A robot tool carries clear covers over its wiring on both flanks. This arm takes a knock before the cover does. Datum: centreline of the tool's left leg at mid-length; x outward, y along, mm.
- Seat: a lid 27 wide, 0.2 proud of the leg (42 wide). M5 threads at (±8.25, 85.5), 6 deep in use, for countersunk screws; 4 mm dowel holes at (±8.25, 68.5).
- Cover: reaches x = 63.5, between y = ±48.5. The arm must stand at least 5 further out.
- A cable comb reaches y = 61; stay beyond it.
- Someone may lift the tool, specified at 4.8 kg, by one arm: 65 N at the tip, jerk included, square to the plate.
- The same piece, turned half round, serves the lower right.
- Ten a year.

The arm is a flat plate of 6061-T6, 8 mm thick, milled, with its inner edge straight at y = 63.5, just past the comb. It reaches x = 70, which is 6.5 mm beyond the cover.

Bending is greatest at the outer screw. There 65 N × 61.75 mm is 4 N m. The plate is 29.5 mm wide, but the countersink and the dowel hole leave 14.2 mm, or 150 mm³ with the edges broken, so the stress is 27 MPa. Toward the tip the moment falls, and the plate tapers from x = 37 to 8.5 mm wide.

Two dowels, pressed into the arm, take sideways knocks, so the countersunk M5 screws only clamp. The arm also has an M5 thread and a 5 mm notch at x = 29.

Left as milled, the plate's outer edges and the corners of its tip would be sharp, just where a hand may lift the tool. So the edges of both faces are broken by 0.5 mm, and the five corners of the outline, at the tip and elsewhere, are rounded to a radius of 2 mm. The program leaves the two upright edges at the mouth of the notch sharp; break these by hand, by 0.5 mm too. The tip still reaches x = 70 between its corners.

CAD program (build123d, mm):

```python
"""Left outrigger."""

from build123d import *

SIDES = (-1, 1)
SEAT_LEAD = 0.3  # lead-in of dowel holes
CLEARANCE = {3: 3.4, 4: 4.5, 5: 5.5, 6: 6.6}
SINK = {3: 6.8, 5: 11.3}  # countersinks for ISO 10642
RAIL_W = 42
DOWEL_PRESS = 0.02
GAUGE = 16.5  # between the screws of a pair
OUTRIGGER_ROW, OUTRIGGER_H, OUTRIGGER_T = 63.5, 29.5, 8
OUTRIGGER_REACH, OUTRIGGER_KNEE, OUTRIGGER_TIP = 70, 37, 8.5
OUTRIGGER_EDGE, OUTRIGGER_R = 0.5, 2  # edge break and corners, since a hand may lift the tool here
OUTRIGGER_SCREW_ROW, DOWEL_ROW = 85.5, 68.5
DOWEL_D = 4
EYE_X, NOTCH_W, NOTCH_DEPTH = 29, 5, 3.5
DOWN = (Align.CENTER, Align.CENTER, Align.MAX)


def pairs(*rows):
    """The two holes of each row on a lid."""
    return [(s * GAUGE / 2, row) for row in rows for s in SIDES]


def bore(d, depth):
    """A hole down from each current location."""
    Cylinder(d / 2, depth, align=DOWN, mode=Mode.SUBTRACT)


def countersink(d):
    Cone(0, d / 2, d / 2, align=DOWN, mode=Mode.SUBTRACT)


def outrigger_outline(hand):
    """Seen from the robot, with the straight edge on y = 0; hand 1 points to +x."""
    corners = [(-RAIL_W / 2, 0), (OUTRIGGER_REACH, 0), (OUTRIGGER_REACH, OUTRIGGER_TIP), (OUTRIGGER_KNEE, OUTRIGGER_H), (-RAIL_W / 2, OUTRIGGER_H)]
    return [(hand * x, y) for x, y in corners][::hand]


OUTRIGGER_SCREW_Y, OUTRIGGER_DOWEL_Y = OUTRIGGER_SCREW_ROW - OUTRIGGER_ROW, DOWEL_ROW - OUTRIGGER_ROW
hand = -1

with BuildPart() as outrigger:
    with BuildSketch() as shape:
        Polygon(*outrigger_outline(hand), align=None)
        fillet(shape.vertices(), OUTRIGGER_R)
        with Locations((hand * EYE_X, 0)):
            SlotOverall(2 * NOTCH_DEPTH, NOTCH_W, rotation=90, mode=Mode.SUBTRACT)
    extrude(amount=-OUTRIGGER_T)
    faces = outrigger.faces().sort_by(Axis.Z)
    chamfer(faces[0].edges() + faces[-1].edges(), OUTRIGGER_EDGE)
    with Locations(*pairs(OUTRIGGER_SCREW_Y)):
        bore(CLEARANCE[5], OUTRIGGER_T)
        countersink(SINK[5])
    with Locations(*pairs(OUTRIGGER_DOWEL_Y)):
        bore(DOWEL_D - DOWEL_PRESS, OUTRIGGER_T)
        countersink(DOWEL_D + 2 * SEAT_LEAD)
    with Locations((hand * EYE_X, OUTRIGGER_SCREW_Y)):
        bore(5, OUTRIGGER_T)

result = outrigger.part
```
